The elbow of a robot arm turns on the end of the lower arm, and this piece on the lower arm ends its travel both ways.

Take the elbow's axis as datum. Two round steel blocks, 29.9 mm across, travel with the elbow on a 116 mm radius and come at your part from either side. First contact should be soft, with the block's centre 48 mm from your part's middle, in a straight line. For that, two rubber discs, 20 mm across and 6 thick, are bonded into your part. Squeeze them by a quarter, then let steel take over. Peak torque gives 8.3 kN.

Your part sits on the aluminium arm, which may be cut up to 12 mm deep there. The 16 mm of metal left under that may take a screw's thread. The elbow's ears pass 10 mm above the arm's face and the blocks reach down to 1 mm above it. Inside a 96 mm radius the elbow's drum is in the way. 300 a year.

The blocks travel on a circle, so the striker is a piece of ring, 38 mm wide about the 116 radius. Its inner edge at 97 clears the drum. At 9 mm thick it passes 1 mm under the ears.

Each end is hollowed to 15 mm radius, so a block seats on a surface and not on a line. A 20 mm pocket behind each hollow breaks into it and lets the disc stand out by 5 mm, a quarter of its diameter. Once that is squeezed in, the block meets steel. The pocket leaves a 1 mm floor under the disc.

Screws alone would carry the push in shear. Instead a tenon of 49.9 × 29.9 mm goes 11.5 deep into the arm: 8.3 kN / (29.9 × 11.5) = 24 MPa on the aluminium, on average. One countersunk M8 holds it down.

It is milled from tempered 42CrMo4 flat bar in two set-ups, outline and pockets from above, tenon from below.

CAD program (CadQuery, mm):

```python
"""J3 striker. The origin is its middle, on the arm's face; Z points toward the elbow, whose axis lies at X = -116."""

import math
import cadquery as cq


def polar(radius, angle):
    return (radius * math.cos(math.radians(angle)), radius * math.sin(math.radians(angle)))


EDGE = 0.5
SCREW, CLEAR = 8, 9
POCKET_PLAY = 0.1
RADIUS, PROUD = 116, 9
STOP_POCKET = 30
STRIKER_WIDE, STRIKER_HORN, TENON, TENON_DEEP = 38, 7.5, (50, 30), 12
BUFFER = 20
BUFFER_FLOOR = 1
BUFFER_SQUEEZE = 5
STOP_TOUCH = 48
SINK_HEAD = 2.24 * SCREW


def stop_angle(chord):
    """The angle at the joint between two points on the stop's circle."""
    return 2 * math.degrees(math.asin(chord / 2 / RADIUS))


def on_stop_circle(angle):
    """Two points of a striker, whose joint lies on its -X."""
    x, y = polar(RADIUS, angle)
    return [(x - RADIUS, y), (x - RADIUS, -y)]


buffer_angle = stop_angle(STOP_TOUCH) - stop_angle((STOP_POCKET + BUFFER) / 2)
seat = buffer_angle + stop_angle((STOP_POCKET + BUFFER) / 2 - BUFFER_SQUEEZE)
end = seat - stop_angle(STOP_POCKET / 2 - STRIKER_HORN)
inner, outer = RADIUS - STRIKER_WIDE / 2, RADIUS + STRIKER_WIDE / 2

# A piece of a ring about the joint; its hollow ends are the blocks' seats.
seats = cq.Workplane("XY").pushPoints(on_stop_circle(seat)).circle(STOP_POCKET / 2).extrude(PROUD)
striker = (
    cq.Workplane("XY", origin=(-RADIUS, 0, 0))
    .moveTo(*polar(inner, -end))
    .lineTo(*polar(outer, -end))
    .threePointArc((outer, 0), polar(outer, end))
    .lineTo(*polar(inner, end))
    .threePointArc((inner, 0), polar(inner, -end))
    .close()
    .extrude(PROUD)
    .cut(seats)
    .edges("|Z")
    .fillet(1.5)
)

tenon = (
    cq.Workplane("XY")
    .slot2D(TENON[0] - POCKET_PLAY, TENON[1] - POCKET_PLAY, 90)
    .extrude(EDGE - TENON_DEEP)
)

result = (
    striker.union(tenon)
    .faces(">Z")
    .workplane(origin=(0, 0, PROUD))
    .pushPoints(on_stop_circle(buffer_angle))
    .hole(BUFFER, PROUD - BUFFER_FLOOR)
    .faces(">Z")
    .workplane(origin=(0, 0, PROUD))
    .cskHole(CLEAR, SINK_HEAD, 90)
)
```
